- The visible front of a twin USB-A charger; it closes the case round a mains board and steadies board and socket.
- All depths run back from the column's front plane, positions from the insert's middle.
- Carrier: a recess 46 x 46 mm with its floor at 1.5 mm. In the floor's middle the case opens, 28.6 mm wide and 44.8 mm high. Two cups, 6 mm wide at their narrow end, lie 19.3 mm to each side and end at 10 mm. 2.9 mm screws enter there from behind, with 7.7 mm of thread to spend.
- USB socket, on the board's right face: metal shell 15.4 mm wide and 14.4 mm high, its nose at 0.7 mm. Two upright mouths, 5.12 x 12.5 mm, stand 8.6 mm apart.
- Board: 1.6 mm thick and 43.2 mm high, upright, 7.9 to 9.5 mm left of the middle, starting at 1.7 mm.
- Plugs go in and out daily; no screw may show.
- Annual need: 30,000.

White flame-retardant polycarbonate is tough enough for daily plugging and may close a mains case. The plate is 45 mm square and 2 mm thick. Seated in the recess it stands 0.5 mm proud, and its front edge is bevelled by 0.3 mm.

No screw may show, so two bosses reach back to the cups' ends, with 2.4 mm pilot holes in which the screws form their own threads.

The socket's nose needs a firm seat. A pocket 15.9 x 14.9 mm, 0.9 mm deep, takes the shell and leaves 1.1 mm of wall before it. The two windows are 5.5 x 13.3 mm, slightly larger than the mouths, so that a plug is guided by the socket and not by the plastic. Pocket and windows are centred on the socket, whose middle lies 0.2 mm left of the insert's (7.9 - 15.4 / 2). That leaves 0.2 mm beside each mouth and 0.25 mm beside the shell, left and right. Centred on the insert, the windows' left edges would be flush with the mouths' and the shell would have only 0.05 mm of room there.

Four short ribs leave a 2 mm gap for the board's edges. Bosses, ribs and pocket all face backward, so one core forms them.

CAD program (CadQuery, mm):

```python
"""Charger face."""

import cadquery as cq

DRAFT = 0.6
WALL = 2
PILOT = 2.3
INSERT = 45
FRAME_T = 3
FIN_T = 1.5
BOSS_X, BOSS_D, BOSS_END = 19.3, 5.8, 10
BOARD_W = 43.2
BOARD_T = 1.6
BOARD_X = -9.5
BOARD_Y = 1.7
USB_MOUTH, USB_PITCH, USB_SHELL, USB_NOSE = (5.12, 12.5), 8.6, (15.4, 14.4, 17), 1  # USB type A
USB_X = BOARD_X + BOARD_T + USB_SHELL[0] / 2  # the socket's middle; it stands on the board's right face


def rounded(width, height, radius):
    return cq.Sketch().rect(width, height).vertices().fillet(radius)


BACK = cq.Plane(origin=(0, 0, 0), xDir=(-1, 0, 0), normal=(0, 1, 0))  # sketches across the column, levels along y


def board_guides(start, end, reach):
    """Four ribs that hold the board's edges."""
    inner = BOARD_W / 2 - 1
    middle = (inner + reach) / 2
    points = [(-x, side * middle) for x in (BOARD_X - 0.9, BOARD_X + BOARD_T + 0.9) for side in (-1, 1)]
    return (
        cq.Workplane(BACK)
        .workplane(offset=start)
        .pushPoints(points)
        .rect(1.4, reach - inner)
        .extrude(end - start, taper=DRAFT)
    )


back, nest = FRAME_T - FIN_T, BOARD_Y - USB_NOSE

face = (
    cq.Workplane("XZ", origin=(0, back, 0))
    .placeSketch(rounded(INSERT, INSERT, 1))
    .extrude(WALL, taper=DRAFT)
    .faces("<Y")
    .edges()
    .chamfer(0.3)
)

bosses = (
    cq.Workplane(BACK)
    .workplane(offset=back)
    .pushPoints([(-BOSS_X, 0), (BOSS_X, 0)])
    .circle(BOSS_D / 2)
    .extrude(BOSS_END - back, taper=DRAFT)
)
pilots = (
    cq.Workplane("XZ", origin=(0, BOSS_END, 0))
    .pushPoints([(-BOSS_X, 0), (BOSS_X, 0)])
    .circle((PILOT + 0.1) / 2)
    .extrude(BOSS_END - back, taper=DRAFT)
)
face = face.union(bosses).cut(pilots)

face = face.union(board_guides(back, back + 4, BOARD_W / 2 + 0.4))

shell_nest = (
    cq.Workplane("XZ", origin=(USB_X, back, 0))
    .placeSketch(rounded(USB_SHELL[0] + 0.5, USB_SHELL[1] + 0.5, 0.5))
    .extrude(back - (nest - 0.1), taper=DRAFT)
)
mouths = (
    cq.Workplane(BACK)
    .pushPoints([(-USB_X - USB_PITCH / 2, 0), (-USB_X + USB_PITCH / 2, 0)])  # x runs to the left on BACK
    .placeSketch(rounded(USB_MOUTH[0] + 0.4, USB_MOUTH[1] + 0.8, 0.5))
    .extrude(WALL, both=True)
)
face = face.cut(shell_nest).cut(mouths)

result = face
```
